Inside a robot cleaner's swivelling wheel carrier, a bevel pair turns the drive from an upright spindle to a level axle. This is the pinion on the axle. Distances are from the point where the two axes cross, at 90 degrees.

- Mating gear: acetal, 16 teeth, module 0.8, 20 degrees, above the axle.
- The axle must turn 4/3 times as fast as the spindle, about 180 rpm.
- Axle: 3 mm steel, knurled, with a collar 4.4 mm across whose outer face is at 4.3 mm.
- The axle's bearing begins at 8.75 mm and should take the pinion's thrust.
- The carrier's floor is 6 mm below the axle's centre.
- Torque: 12 mN m at a wall, 61 for a second in a jam.

The ratio gives 12 teeth against 16, with a pitch cone of 36.9 degrees. Nylon runs well against the acetal gear, and teeth that all taper towards the crossing point draw straight from a mould.

The teeth start at the collar, 4.3 mm out, and run to 7.2. At that end full-height tips would reach a radius of 6.6 mm and strike the floor, so they are cut to a cylinder of 5.4, which leaves 0.6 mm. A 0.9 mm disc closes the back of the teeth and stiffens them.

Bevel teeth push the pinion outwards. A short hub, 5.5 mm across, therefore ends at 8.6 mm, 0.15 short of the bearing, and uses its face as a thrust washer. The bore is 2.94 mm and 4.3 mm long. Pressed against the collar, the pinion finds its mesh without shims.

The part in FreeCAD (millimetres):

```python
"""Bevel pinion."""

import FreeCAD as App
import Part
from FreeCAD import Vector
from math import acos, atan, atan2, cos, degrees, hypot, pi, radians, sin, tan

TIGHT = 0.06


def polar(r, angle, z=0):
    return Vector(r * cos(radians(angle)), r * sin(radians(angle)), z)


AXLE_D = 3
CARRIER_W = 23.5
SEAT_L = 3
BEVEL_M, BEVEL_TEETH, PINION_TEETH = 0.8, 16, 12
PINION_TOE = 4.3
PINION_BACK = 7.2
BACKLASH = 0.12


def flank(teeth, module, shift):
    """Radius and half angle of a 20 degree involute tooth at its root, foot, middle and tip."""
    pitch, pressure = module * teeth / 2, radians(20)
    base, root, tip = pitch * cos(pressure), pitch - (1.25 - shift) * module, pitch + (1 + shift) * module
    thick = module * (pi / 2 + 2 * shift * tan(pressure)) - BACKLASH / 2
    half = lambda r: thick / (2 * pitch) + tan(pressure) - pressure - tan(acos(base / r)) + acos(base / r)
    foot = max(base, root + 0.25 * module)
    return [(root, half(foot) + 0.12 * module / root), *((r, half(r)) for r in (foot, (foot + tip) / 2, tip))]


def toothed(teeth, points, z):
    edges = []
    for k in range(teeth):
        at = lambda i, side, n=k: polar(points[i][0], 360 * n / teeth + side * degrees(points[i][1]), z)
        edges += [Part.LineSegment(at(0, -1), at(1, -1)).toShape(),
                  Part.Arc(at(1, -1), at(2, -1), at(3, -1)).toShape(),
                  Part.LineSegment(at(3, -1), at(3, 1)).toShape(),
                  Part.Arc(at(3, 1), at(2, 1), at(1, 1)).toShape(),
                  Part.LineSegment(at(1, 1), at(0, 1)).toShape(),
                  Part.LineSegment(at(0, 1), at(0, -1, k + 1)).toShape()]
    return Part.Wire(edges)


def bevel(teeth, mate, depth):
    """A straight bevel gear's section at that depth from its apex."""
    cone, reach = atan2(teeth, mate), BEVEL_M * hypot(teeth, mate) / 2
    pitch = BEVEL_M * teeth / cos(cone) / 2
    points = [(depth * tan(cone + atan((r - pitch) / reach)), a / cos(cone)) for r, a in flank(teeth / cos(cone), BEVEL_M, 0)]
    return toothed(teeth, points, depth)


def bore(d, z0, z1, lead=0.3):
    """A through hole with a lead-in at both ends."""
    r = d / 2
    hole = Part.makeCylinder(r, z1 - z0, Vector(0, 0, z0))
    return hole.multiFuse([Part.makeCone(r + lead, r, lead, Vector(0, 0, z0)),
                           Part.makeCone(r, r + lead, lead, Vector(0, 0, z1 - lead))])


def bevel_gear(teeth, mate, toe, back, tip_r, hub, hole):
    gear = Part.makeLoft([bevel(teeth, mate, toe), bevel(teeth, mate, back)], True, True)
    # the back disc starts oversize, so that one cylinder trims it and the teeth together
    disc = Part.makeCylinder(tip_r + 2, 0.9, Vector(0, 0, back))
    boss = Part.makeCone(2.8, 2.75, hub - back - 0.9, Vector(0, 0, back + 0.9))
    gear = gear.fuse(disc.fuse(boss))
    gear = gear.common(Part.makeCylinder(tip_r, hub + 1))
    return gear.cut(hole)


hub = CARRIER_W / 2 - SEAT_L - 0.15

result = bevel_gear(PINION_TEETH, BEVEL_TEETH, PINION_TOE, PINION_BACK, 5.4, hub, bore(AXLE_D - TIGHT, PINION_TOE, hub))
Part.show(result)
```
